Spacer wanted for an actuator's brake. It keeps two fixed end plates apart so that the parts between them can turn, and so sets how far the rod can rattle.

Between the plates, along the screw's axis, lie a centre drum of 10 mm and, on each side, a gap of 0.15, a hub of 11 and a friction disc of 1. The gaps come from bought bearings and vary a little from batch to batch. Total play should be 0.2 to 0.4 mm.

The spacer sits in a 45 mm bore. Inside it turns a coil spring, 35.6 mm across when fitted, which opens slightly when it slips. The plates are 44.6 mm across, have three rim notches of 5 mm radius and are clamped on the spacer with about 4,000 N. Greased and enclosed. 4,000 a year.

Length is what matters here. The stack is 10 + 2 x (0.15 + 11 + 1) = 34.3 mm, and 0.3 mm of play makes 34.6. Because the bearings vary, the length is matched to each batch. That favours turning, where one offset changes it, and faces both ends square.

The outside is 44.8 mm, which slides into the 45 mm bore. The inside is 37 mm and leaves the spring 0.7 mm all round to open. The wall of 3.9 mm gives the notched plates about 390 mm² to sit on, so the clamping force makes only 10 MPa. Plain S235 tube is enough for that. Nothing rubs on the part, so it needs no hardening, and it is only tumbled to remove burrs.

The model, in build123d:

```python
"""Brake sleeve."""

from build123d import *

SLEEVE_D = 44.8
SLEEVE_BORE = 37
DRUM_L = 10
HUB_L = 11
HUB_GAP = 0.15
END_PLAY = 0.3
DISC_T = 1
SLEEVE_L = DRUM_L + 2 * (HUB_GAP + HUB_L + DISC_T) + END_PLAY


def rod(d, z0, z1, mode=Mode.ADD):
    """A round step between two heights."""
    with Locations((0, 0, (z0 + z1) / 2)):
        Cylinder(d / 2, abs(z1 - z0), mode=mode)


def bore(d, z0, z1):
    rod(d, z0, z1, Mode.SUBTRACT)


d = SLEEVE_D
hole = SLEEVE_BORE
length = SLEEVE_L

with BuildPart() as ring:
    rod(d, 0, length)
    bore(hole, 0, length)

result = ring.part
```
